We need the rail for the end stop of a robot's turning axis. A sliding block runs along it, so that the axis can make half a turn each way before it stops.

Measured along the rail from the robot's centre plane:
- Two cast lugs on the base carry the rail, each from about 96 to 125 mm out. Their holes are 35.5 mm.
- The block is 40 mm thick with a 35.5 mm hole, and its middle travels 61 mm each way.
- A urethane ring, 34 mm bore and 15 mm thick, sits against the inside of each lug.
- A forklift bracket stands in line with the rail on each side, from 365 mm out. Two M16 screws hold each bracket.

At worst the turning arm pushes the block with 25 kN, parallel to the rail and 55 mm above its axis. The rail must stay put in the lugs and come out for service. It works in die spray and dust. We build 300 robots a year, with one rail each.

The push acts 55 mm above the rail, so it tips the block and bends the rail. If the rail takes all of it, that is 25 kN × 55 mm = 1,375 N m. On a 35 mm bar this gives 1,375,000/4,209 = 327 MPa. S355 would be at its limit, so the rail is 42CrMo4.

The 35 mm diameter leaves 0.5 mm of play in the lugs and the block, and stretches the urethane rings by 1 mm so that they stay in place. Bright bar already has this diameter. It is sawn, faced to 262 mm and grooved near both ends.

The grooves take circlips just outside the lugs, at 126 mm from the middle. They keep the rail from wandering, and the rings pass most of the push straight to the lugs. But the tipped block grips the rail with up to 1,375 N m/40 mm = 34 kN at each edge of its hole, and at a friction of 0.15 it drags the rail with 2 × 34 × 0.15 = 10 kN. One circlip holds that: on the 107 mm² side of its groove it is under 100 MPa. To leave the lugs, the rail's leading end must reach 125 + 262 = 387 mm from the middle, and the forklift bracket stops it at 365 mm. So the bracket on one side is unscrewed first; with the circlip at the other end off, the rail slides out past its place. Each end has 3.4 mm of steel beyond its groove and a 1 mm chamfer for threading through the holes. The surface is blackened.

The model, in build123d:

```python
"""Stop rail."""

import math
from collections import namedtuple
from build123d import *

STOCK = 3  # machining stock on castings
CUTTER_R = 10  # what the end mill leaves in corners
LEAD = 0.8  # lead-in chamfer of bores and spigots
BEVEL = 1
RAIL_D = 35
LUG_OUT = 126
Key = namedtuple("Key", "w h depth")  # DIN 6885, the low form on tubes; by shaft diameter
KEYS = {15: Key(5, 5, 3), 22: Key(6, 6, 3.5), 35: Key(10, 6, 3), 55: Key(10, 6, 3), 115: Key(10, 6, 3)}
Clip = namedtuple("Clip", "groove width t outer lug")  # DIN 471, the largest a spiral ring; by shaft diameter
CLIPS = {15: Clip(14.3, 1.1, 1, 19, 3.6), 35: Clip(33, 1.6, 1.5, 41, 5.6), 45: Clip(42.5, 1.85, 1.75, 52, 6.7),
         55: Clip(52, 2.15, 2, 63, 7.2), 115: Clip(111, 2.65, 2.5, 124, 0)}
UP, DOWN = (Align.CENTER, Align.CENTER, Align.MIN), (Align.CENTER, Align.CENTER, Align.MAX)
CUT = Mode.SUBTRACT
WAYS = {"+X": (1, 0, 0), "-X": (-1, 0, 0), "+Y": (0, 1, 0), "-Y": (0, -1, 0), "+Z": (0, 0, 1), "-Z": (0, 0, -1)}


def facing(way, x=0, y=0, z=0, turn=0):
    """The plane through a point that looks one way; its own x is the piece's x (y, if it looks along x), turned by an angle."""
    across = Vector(WAYS["+Y" if "X" in way else "+X"]).rotate(Axis((0, 0, 0), WAYS[way]), turn)
    return Plane((x, y, z), x_dir=across, z_dir=WAYS[way])


def outline(points, at=Plane.XY):
    """A face with straight sides; a third number rounds that corner."""
    area = sum(a[0] * b[1] - b[0] * a[1] for a, b in zip(points, [*points[1:], points[0]]))
    face = Face(Wire.make_polygon([p[:2] for p in (points if area > 0 else points[::-1])]))
    for x, y, r in (p for p in points if len(p) > 2):
        face = face.fillet_2d(r, [face.vertices().sort_by_distance((x, y, 0))[0]])
    return at * face


def both_sides(half):
    """An outline that is symmetric about x = 0, from its right half."""
    return [*half, *((-p[0], *p[1:]) for p in half[::-1])]


def turned(profile, at=Plane.XY, mode=Mode.ADD):
    """Revolves a profile of (radius, height) about the plane's normal."""
    return revolve(at * outline(profile, Plane.XZ), Axis(at.origin, at.z_dir), mode=mode)


def drum(at, d, height, mode=Mode.ADD):
    """A cylinder that stands on the plane, or hangs under it if the height is negative."""
    with Locations(at):
        Cylinder(d / 2, abs(height), align=UP if height > 0 else DOWN, mode=mode)


Seat = namedtuple("Seat", "at d rise cored fit", defaults=(0, False))  # a round face or a bore, from its floor up
Pad = namedtuple("Pad", "at w h rise", defaults=(STOCK,))  # a flat face
Rim = namedtuple("Rim", "at d side", defaults=(1,))  # the bevelled edge of a round face: its outer one, or with side -1 its inner one


def machine(features):
    tools = []
    for f in features:
        if isinstance(f, Pad):
            corners = both_sides([(f.w / 2, -f.h / 2, CUTTER_R), (f.w / 2, f.h / 2, CUTTER_R)])
            tools.append(extrude(outline(corners, f.at), f.rise + 1, dir=f.at.z_dir, mode=Mode.PRIVATE))
        elif isinstance(f, Rim):
            vee = [(-2 * BEVEL, BEVEL), (LEAD, -BEVEL - LEAD), (LEAD, BEVEL)]
            tools.append(turned([(f.d / 2 + f.side * out, z) for out, z in vee], f.at, Mode.PRIVATE))
        elif isinstance(f, Seat):
            r = f.d / 2
            wall = [(r, f.rise - LEAD), (r + LEAD, f.rise)] if f.fit else [(r, f.rise)]
            tools.append(turned([(0, 0), (r, 0), *wall, (0, f.rise)], f.at, Mode.PRIVATE))
        else:
            profile = [(0, 1)]
            for d, depth in ((f.head, f.sink), (f.tap, f.thread), (f.d, f.depth)):
                if d and -depth < profile[-1][1]:
                    profile += [(d / 2, profile[-1][1]), (d / 2, -depth)]
            hole = turned([*profile, (0, profile[-1][1])], mode=Mode.PRIVATE)
            tools += [f.at.location * Pos(*spot) * hole for spot in f.spots]
    if tools:
        add(tools, mode=CUT)


def stepped(start, steps, inside=False, lead=0.5):
    """Profile of a shaft or bore from its steps (diameter, where it ends), with a chamfer at both ends.
    A third number is a lead-in for a seal, at that step's end."""
    points, z = [], start
    for d, end, *ramp in steps:
        points += [(d / 2, z), *([(d / 2, end - ramp[0]), (d / 2 - ramp[0] / 2, end)] if ramp else [(d / 2, end)])]
        z = end
    (r0, z0), (r1, z1), back = points[0], points[-1], lead if inside else -lead
    return [(r0 + back, z0), (r0, z0 + lead), *points[1:-1], (r1, z1 - lead), (r1 + back, z1)]


Round = namedtuple("Round", "outside inside clips keys recesses rings pockets fillets", defaults=[()] * 7)


def key_seat(d, middle, length):
    with BuildSketch(facing("+X", d / 2 - KEYS[d].depth, 0, middle)) as slot:
        SlotOverall(length, KEYS[d].w, rotation=90)
    extrude(slot.sketch, KEYS[d].h, mode=CUT)


def groove(root, d, start, width):
    turned([(root / 2, start), (d / 2 + 1, start), (d / 2 + 1, start + width), (root / 2, start + width)], mode=CUT)


CORD_DEPTH = 1.6
CORD_GROOVE = 2.8


def ring_groove(d, middle):
    groove(d - 2 * CORD_DEPTH, d, middle - CORD_GROOVE / 2, CORD_GROOVE)


def clip_grooves(shape):
    """Root, shaft, start and width of each circlip's groove; its play lies toward the shaft's end."""
    middle = (shape.outside[0][1] + shape.outside[-1][1]) / 2
    return [(CLIPS[d].groove, d, z - (CLIPS[d].width - CLIPS[d].t) * (z < middle), CLIPS[d].width) for d, z in shape.clips]


def pocket_wall(d, mouth, floor):
    return [(d / 2 + LEAD, mouth), (d / 2, mouth + math.copysign(LEAD, floor - mouth)), (d / 2, floor)]


def lathe_body(shape):
    inside = shape.inside or [(0, shape.outside[0][1]), (0, shape.outside[-1][1])]
    radii = {(d / 2, z): [r] for d, z, r in shape.fillets}
    turned([*((*p, *radii.get(p, ())) for p in shape.outside), *inside[::-1]])
    for sizes in clip_grooves(shape):
        groove(*sizes)
    for root, _, z, width in shape.recesses:
        drum(Plane.XY.offset(z), root, width, CUT)
    for key in shape.keys:
        key_seat(*key)
    for ring in shape.rings:
        ring_groove(*ring)
    for d, mouth, floor in shape.pockets:
        turned([(0, mouth), *pocket_wall(d, mouth, floor), (0, floor)], mode=CUT)


STOP_RAIL = Round(stepped(-LUG_OUT - 5, [(RAIL_D, LUG_OUT + 5)], lead=1), clips=[(RAIL_D, -LUG_OUT - CLIPS[RAIL_D].t), (RAIL_D, LUG_OUT)])
shape = STOP_RAIL
cuts = ()

with BuildPart() as piece:
    lathe_body(shape)
    machine(cuts)

result = piece.part
```
